Design the lift-out shelf of a dry storage cabinet for component trays, reels and boxes.

- It carries 50 kg, spread evenly.
- It rests on four clips, two at each side, 440 mm apart from front to rear. Each clip is 20 mm wide, is flat to 23 mm in from the upright and takes 123 N. Beyond the flat a toe 13 mm wide turns up 7.5 mm and ends 29 mm from the upright.
- The uprights' faces are 556 mm apart.
- Between the door latches and the rear duct there is about 615 mm of depth.
- Two ribs, each 64 mm wide, 15 mm deep and 528 mm long, are welded across the underside, centred 138 mm in front of and behind the middle.
- Dry gas must be able to pass from level to level.
- The shelf must not slide out when goods are pulled off it, yet must lift out without tools.
- 2,500 a year.

Bending across the width decides the section. I fold 1 mm DC01 into a tray 550 × 570 mm with 20 mm edges and 10 mm return lips. If the front and rear edges took the whole load, the moment would be 490 × 548 / 8 = 33,600 N·mm on about 6,000 mm⁴. That gives 67 MPa and a sag of about 0.8 mm.

The width leaves 3 mm to each upright for lifting the shelf in and out. Notches 24 mm long and 3 mm deep in the side edges drop over the clips, so the shelf has to be raised 3 mm before it can slide. To come right out it has to be raised 3 + 7.5 = 10.5 mm, so that its rear edge passes over the clips' toes.

Sixteen 20 mm holes at 138 mm pitch let gas through, and their rows fall clear of the ribs. The front and rear lips stop 30 mm short of the corners so that the punch can get in. The shelf is laser cut and folded, the ribs are welded on, and it is powder coated.

The model, in CadQuery:

```python
"""Shelf, drawn upside down: its deck lies on z = 0 and its edges stand up."""

import cadquery as cq

THIN = 1
SHELF_W = 550
SHELF_D = 570
SHELF_H = 20
SHELF_LIP = 10
SHELF_HOLE = 20
SHELF_PITCH = 138
SHELF_NOTCH = 3
UPRIGHT_PITCH = 440
CLIP_W = 20


def channel(w, depth, t, length, lip=0, bend=1):
    """U section along X; its lips turn in. bend is the inside radius in thicknesses."""
    bends = "|X" if lip else "|X and <Z"
    centered = (True, True, False)
    outside = cq.Workplane("XY").box(length, w, depth, centered=centered).edges(bends).fillet(bend * t + t)
    inside = (
        cq.Workplane("XY", origin=(0, 0, t))
        .box(length, w - 2 * t, depth - 2 * t if lip else depth, centered=centered)
        .edges(bends)
        .fillet(bend * t)
    )
    body = outside.cut(inside)
    if lip:
        mouth = cq.Workplane("XY", origin=(0, 0, depth / 2)).box(length, w - 2 * lip, depth, centered=centered)
        body = body.cut(mouth)
    return body


def pan(w, h, depth, t, side_lip, end_lip, bend=1):
    """Tray on z = 0 with four walls and relieved corners."""
    relief = (2 * bend + 3) * t
    lip_length = w - 2 * (depth + 10)  # end lips stop short of the corners to let the punch in

    def walls(span, length, lip=0):
        corners = cq.Workplane("XY").rarray(length, 1, 2, 1).box(relief, span, relief)
        return channel(span, depth, t, length - 2 * t - 0.4, lip, bend).cut(corners)

    lip_gap = cq.Workplane("XY", origin=(0, 0, depth)).box(lip_length + 3 * t, h, relief)
    ends = walls(h, w).cut(lip_gap).union(channel(h, depth, t, lip_length, end_lip, bend))
    sides = walls(w, h, side_lip).rotate((0, 0, 0), (0, 0, 1), 90)
    return ends.union(sides)


holes = (
    cq.Workplane("XY")
    .rarray(SHELF_PITCH, SHELF_PITCH, 4, 4)
    .circle(SHELF_HOLE / 2)
    .extrude(SHELF_H / 2, both=True)
)

# drops over the clips, so it cannot slide
notches = (
    cq.Workplane("XY", origin=(0, 0, SHELF_H))
    .rarray(SHELF_W, UPRIGHT_PITCH, 2, 2)
    .box(2 * SHELF_LIP + 2, CLIP_W + 4, 2 * SHELF_NOTCH)
)

result = pan(SHELF_W, SHELF_D, SHELF_H, THIN, SHELF_LIP, SHELF_LIP).cut(holes).cut(notches)
```
